Two upright side plates of a small robot arm, each 3 mm thick and 62 mm apart over their outer faces, are already joined along one edge by a floor. The part wanted joins their opposite edges, so that the arm becomes a closed box and does not rack when a push rod beside it loads one plate more than the other. Along the arm from its swing axis, the edges are free from 36 to 93 mm; each has a tab 18 mm long, centred at 65 mm, that stands 3 mm proud. The rod's offset load makes a racking moment of 1.3 N m. One piece a year is needed, and it should add little weight to the arm.

Racking puts shear across this piece: 1.3 N m over the 56 mm between the side plates is 23 N. A thin sheet carries that easily, so I cut it by laser from 3 mm acrylic, which cements to side plates of the same material.

It is 62 × 50 mm and lies on the plates' edges, flush with their outer faces. A notch at each end, 3 mm deep and 18.2 mm long, fits over the tab; this squares the box while the cement sets, and the tabs end flush with the surface.

A round-ended window, 38 × 28 mm, takes out about 3 g. The bars above and below it are 11 mm wide. Each carries half the shear, which bends it to under 4 MPa, and the round ends leave no corner for a crack to start.

The part in OpenSCAD (millimetres):

```openscad
// Arm web. Joins the free edges of the side plates (the cheeks), and with the floor closes the arm to a box.
//
// Drawn flat: y runs along the arm from the swing axis, and x = 0 lies 25.5 mm in from the left cheek's outer face.

$fn = 96;

SERVO_FLANGE_T = 2.5;
HORN_FACE = 16.5;
ACRYLIC_T = 3;
SWING_SERVO_X = 14;
PUSH_SERVO_X = -20;
WHEEL_T = 3;
RIGHT_CHEEK_X = SWING_SERVO_X + HORN_FACE + WHEEL_T;
LEFT_CHEEK_X = PUSH_SERVO_X - SERVO_FLANGE_T - ACRYLIC_T;  // its outer face
WEB_Z = [40, 90];
WEB_TAB = 18;
TAB_PLAY = 0.2;
WEB_WINDOW = [38, 28];

left = LEFT_CHEEK_X;
right = RIGHT_CHEEK_X + ACRYLIC_T;

module slot(size) {
    hull()
        for (side = [-1, 1])
            translate([side * (size[0] - size[1]) / 2, 0])
                circle(d = size[1]);
}

module web() {
    mid_y = (WEB_Z[0] + WEB_Z[1]) / 2;

    linear_extrude(ACRYLIC_T)
        difference() {
            translate([left, WEB_Z[0]])
                square([right - left, WEB_Z[1] - WEB_Z[0]]);
            translate([(left + right) / 2, mid_y])
                slot(WEB_WINDOW);
            for (x = [left, right])
                translate([x, mid_y])
                    square([2 * ACRYLIC_T, WEB_TAB + TAB_PLAY], center = true);
        }
}

web();
```
